The robot's winch rope leaves through a guide at the nose, and this part keeps the rope down when it pulls upward.

It turns between two fixed posts whose facing sides are 198 mm apart. Each post has a round pocket, 10 mm across and 7 mm deep. Measured from the deck, the pockets' axis is at 49 mm. The 6 mm rope passes below the part and above another surface, whose top is at 30 mm. A sheet cover lies at 65 mm. The rope pulls with up to 6 kN and may be bent upward by 20 degrees, which puts 2 × 6 × sin 10° = 2.1 kN on the part, at worst in the middle. Water, grit and road salt get in, and nobody will grease it. Quantity: 20 a year.

Between the posts there is room for a one-piece roller with a journal at each end, so no axle or bearing is needed. It turns slowly and seldom.

The diameter is a compromise. At 20 mm the rope's gap is 9 mm, which passes 6 mm rope freely, and 6 mm remains under the cover. In the middle, 2.1 kN over a 203 mm span gives 106 N m and 135 MPa. Stainless 304 yields at about 205 MPa, so a rope bent up by 30 degrees would bring it to its limit.

The body is 197 mm long, which leaves 0.5 mm at each post. The journals are 9.8 mm across and 6 mm long, 0.2 mm smaller than their pockets, so grit can work out and they run dry.

I turn it from drawn bar of the final diameter, so only the two ends are machined. It is then blackened.

The model, in CadQuery:

```python
"""Upper roller, drawn on end: z runs along its axis from the end of one journal. In the robot it lies level, its axis 49 above the deck."""

import cadquery as cq

EDGE = 0.5
FAIRLEAD_X = 112
JOURNAL_D, JOURNAL_LENGTH = 9.8, 6
ROLLER_D, ROLLER_LENGTH = 20, 2 * FAIRLEAD_X - 27


def rod(d, z0, z1):
    """A rod along z with lead-in chamfers at both ends."""
    return (
        cq.Workplane("XY", origin=(0, 0, z0))
        .circle(d / 2)
        .extrude(z1 - z0)
        .faces("<Z or >Z")
        .edges()
        .chamfer(EDGE)
    )


journals = rod(JOURNAL_D, 0, ROLLER_LENGTH + 2 * JOURNAL_LENGTH)
roller = rod(ROLLER_D, JOURNAL_LENGTH, JOURNAL_LENGTH + ROLLER_LENGTH)

result = roller.union(journals)
```
